This body carries a bicycle's cassette and drives the wheel through six pawls. Positions are in mm from its inboard face.
- Bearings, 24 x 7, pressed in at 2.8–9.8 and 27.4–34.4; shoulders 17.6 ±0.025 apart.
- Spacer tube between the bearings, centred in the bore by a 21.6 collar.
- Toothed ring outside, 35 bore, to 8.4.
- Pawls: 7.5 wide, centred at 3.9; 2.85 heels on radius 14.8; 1.8 thick, lying 81.5° to the pivot radius, folding 9°.
- Springs: 2 across, 2.3 long, 4.8 along each pawl.
- Retaining wire: 0.9 thick, 32.2 inside, at 3.9.
- Seal: 33.6 seat at 9.1–11.6. Shell mouth: 41 bore, ending at 12.2.
- Cassette: stop at 19; 23 splines on 15° pitch, 2 wide, one 4 wide beside a wide gap; 32.5 over, 30.2 roots, ending at 45; M28 x 1 lock ring.
- Loads: 300 Nm; 3.5 kN per heel; 2,900 N at 19.
- Mass under 70 g.

The mass limit rules out steel: about 17 cm³ would weigh 133 g, against 48 g in 7075-T6. The body is forged, treated to T6, machined and hard anodised for wear.

Each heel bears in a round 3 mm socket. Its 3.5 kN over 2.85 x 7.5 mm is 160 MPa, which the alloy stands. The pockets are 7.8 mm deep and open at the end face, so pawls slide in and a cutter can reach. Their floors let the pawls fold 11 degrees. Spring holes of 2.2 mm leave 0.9 mm of wall over the bearing seat.

A 1 mm groove takes the retaining wire. Beyond the seal's seat, a 40 mm flange turns in the shell's mouth as a first shield.

The cassette stops against a 37 mm collar. A groove 1.5 mm wide and 30 mm across separates it from the splines, so that the shaping tool can run out. Inside the outer end, a relief precedes the lock ring's thread.

The part in FreeCAD (millimetres):

```python
"""Freehub body."""

import FreeCAD as App
import Part
from FreeCAD import Vector
from math import cos, radians, sin

EDGE = 0.4  # broken edges
RELIEF_W = 2
RELIEF_OVER = 0.1
BODY_BEARING_D = 24
BEARING_W = 7
SEAT_FIT = 0.017
BODY_SEAT_D = BODY_BEARING_D - SEAT_FIT
INNER_BEARING_AT, OUTER_BEARING_AT = 92.4, 117
TUBE_AT = INNER_BEARING_AT + BEARING_W
SPLINES, SPLINE_PITCH, SPLINE_D, SPLINE_ROOT_D, SPLINE_LENGTH = 23, 15, 32.5, 30.2, 26
SPLINE_W, WIDE_SPLINE_W, SPLINE_LEAD, FIRST_SPLINE = 2, 4, 0.7, 60
COLLAR_D, COLLAR_AT, RUN_OUT_W, RUN_OUT_D = 37, 108.6, 1.5, 30
SHIELD_D, SHIELD_AT, SHIELD_W, SHIELD_SLOPE_W, SHIELD_BLEND = 40, 101.2, 1, 1.5, 1
LOCK_THREAD_D, LOCK_RELIEF_AT = 28, 125.5  # lock ring thread M28 x 1
CARRIER_D, BODY_BORE, BODY_AT = 34.4, 22, 89.6
BODY_END_AT = COLLAR_AT + SPLINE_LENGTH
PAWLS = 6
PAWL_NECK = 1.8
PIVOT_R = 14.8
PIVOT_ANGLE = 81.5
SOCKET_D, POCKET_DEPTH, POCKET_FOLD, POCKET_DROP, LIP_ANGLE = 3, 7.8, 11, 1, 62
SPRING_FITTED = 2.3
SPRING_HOLE_D, SPRING_ARM = 2.2, 4.8
RETAINER_GROOVE_D = 32.2
RETAINER_GROOVE_W = 1
SEAL_W = 2.5
SEAL_GROOVE_D, SEAL_AT = 33.6, SHIELD_AT - SEAL_W
ORIGIN, AXIS = Vector(0, 0, 0), Vector(0, 0, 1)


def polar(radius, angle):
    return Vector(radius * cos(radians(angle)), radius * sin(radians(angle)), 0)


def relief(diameter, start):
    """The corners of an inside thread's relief groove; the thread lies on its drive side."""
    return [(diameter / 2 + RELIEF_OVER, start, 0), (diameter / 2 + RELIEF_OVER, start + RELIEF_W, 0), (diameter / 2, start + RELIEF_W, 0)]


def on_body(*corners):
    """Corners measured from the freehub body's inboard face."""
    return [(r, z - BODY_AT, blend) for r, z, blend in corners]


def half_section(outside, bore):
    """The face between two outlines that both run toward the drive side."""
    points = [Vector(r, 0, z) for r, z, blend in outside + bore[::-1]]
    return Part.Face(Part.makePolygon(points + points[:1]))


def turned(outside, bore):
    solid = half_section(outside, bore).revolve(ORIGIN, AXIS, 360)
    for r, z, blend in outside + bore:
        if blend:
            corner = Vector(r, 0, z)
            edges = [edge for edge in solid.Edges if edge.isClosed() and edge.Vertexes[0].Point.isEqual(corner, 1e-5)]
            solid = solid.makeFillet(blend, edges)
    return solid


GROOVE_FROM, GROOVE_TO = (BODY_AT + (POCKET_DEPTH + side * RETAINER_GROOVE_W) / 2 for side in (-1, 1))
BODY_CARRIER = on_body((CARRIER_D / 2, BODY_AT, EDGE), (CARRIER_D / 2, GROOVE_FROM, 0), (RETAINER_GROOVE_D / 2, GROOVE_FROM, 0),
                       (RETAINER_GROOVE_D / 2, GROOVE_TO, 0), (CARRIER_D / 2, GROOVE_TO, 0), (CARRIER_D / 2, SEAL_AT, 0),
                       (SEAL_GROOVE_D / 2, SEAL_AT, 0), (SEAL_GROOVE_D / 2, SHIELD_AT, 0), (SHIELD_D / 2, SHIELD_AT, 0))
BODY_COLLAR = on_body((SHIELD_D / 2, SHIELD_AT + SHIELD_W, 0), (COLLAR_D / 2, SHIELD_AT + SHIELD_W + SHIELD_SLOPE_W, SHIELD_BLEND),
                      (COLLAR_D / 2, COLLAR_AT, EDGE))
BODY_RUN_OUT = on_body((RUN_OUT_D / 2, COLLAR_AT, 0), (RUN_OUT_D / 2, COLLAR_AT + RUN_OUT_W, 0), (SPLINE_D / 2, COLLAR_AT + RUN_OUT_W, 0))
BODY_END = on_body((SPLINE_D / 2, BODY_END_AT - SPLINE_LEAD, 0), (SPLINE_D / 2 - SPLINE_LEAD, BODY_END_AT, 0))
INNER_SEAT = on_body((BODY_SEAT_D / 2 + EDGE, BODY_AT, 0), (BODY_SEAT_D / 2, BODY_AT + EDGE, 0),
                     (BODY_SEAT_D / 2, TUBE_AT, 0), (BODY_BORE / 2, TUBE_AT, 0))
OUTER_SEAT = on_body((BODY_BORE / 2, OUTER_BEARING_AT, 0), (BODY_SEAT_D / 2, OUTER_BEARING_AT, 0),
                     (BODY_SEAT_D / 2, LOCK_RELIEF_AT - EDGE, 0), (BODY_SEAT_D / 2 + EDGE, LOCK_RELIEF_AT, 0))
LOCK_THREAD = on_body(*relief(LOCK_THREAD_D, LOCK_RELIEF_AT), (LOCK_THREAD_D / 2, BODY_END_AT, 0))
PIVOT = polar(PIVOT_R, PIVOT_ANGLE)
SPRING_FOOT = PIVOT + Vector(SPRING_ARM, -PAWL_NECK / 2 - SPRING_FITTED, POCKET_DEPTH / 2)


def spline_gaps():
    """The driving flanks are evenly pitched; the wide spline and the wide gap lie side by side."""
    ring = Part.makeCylinder(SPLINE_D / 2 + 1, SPLINE_LENGTH).cut(Part.makeCylinder(SPLINE_ROOT_D / 2, SPLINE_LENGTH))
    inner = SPLINE_D / 2 - SPLINE_D / 8
    spline = Part.makeBox(SPLINE_D / 4, SPLINE_W, SPLINE_LENGTH, Vector(inner, -SPLINE_W / 2, 0))
    splines = [spline.rotated(ORIGIN, AXIS, FIRST_SPLINE + i * SPLINE_PITCH) for i in range(1, SPLINES)]
    wide_spline = Part.makeBox(SPLINE_D / 4, WIDE_SPLINE_W, SPLINE_LENGTH, Vector(inner, SPLINE_W / 2 - WIDE_SPLINE_W, 0))
    return ring.cut(splines + [wide_spline.rotated(ORIGIN, AXIS, FIRST_SPLINE)])


def pawl_pocket():
    """A socket that wraps the pawl's heel, and a floor on which the pawl folds flat."""
    floor = PIVOT + polar(POCKET_DROP, -90 - POCKET_FOLD)
    socket = Part.makeCylinder(SOCKET_D / 2, POCKET_DEPTH, PIVOT)
    outline = Part.makePolygon([floor, floor + polar(PIVOT_R, -POCKET_FOLD), PIVOT + polar(2 * SOCKET_D, LIP_ANGLE), PIVOT, floor])
    return Part.Face(outline).extrude(Vector(0, 0, POCKET_DEPTH)).fuse(socket).removeSplitter()


blank = turned(BODY_CARRIER + BODY_COLLAR + BODY_RUN_OUT + BODY_END, INNER_SEAT + OUTER_SEAT + LOCK_THREAD)
blank = blank.rotated(ORIGIN, AXIS, SPLINE_PITCH / 2)  # the seam lies in a spline gap
body = blank.cut(spline_gaps().translated(Vector(0, 0, COLLAR_AT + RUN_OUT_W - BODY_AT)))

pocket = pawl_pocket()
spring_hole = Part.makeCylinder(SPRING_HOLE_D / 2, SPRING_FITTED, SPRING_FOOT, Vector(0, 1, 0))
for i in range(PAWLS):
    angle = i * 360 / PAWLS
    body = body.cut(pocket.rotated(ORIGIN, AXIS, angle))
    body = body.cut(spring_hole.rotated(ORIGIN, AXIS, angle))

result = body.removeSplitter()
Part.show(result)
```
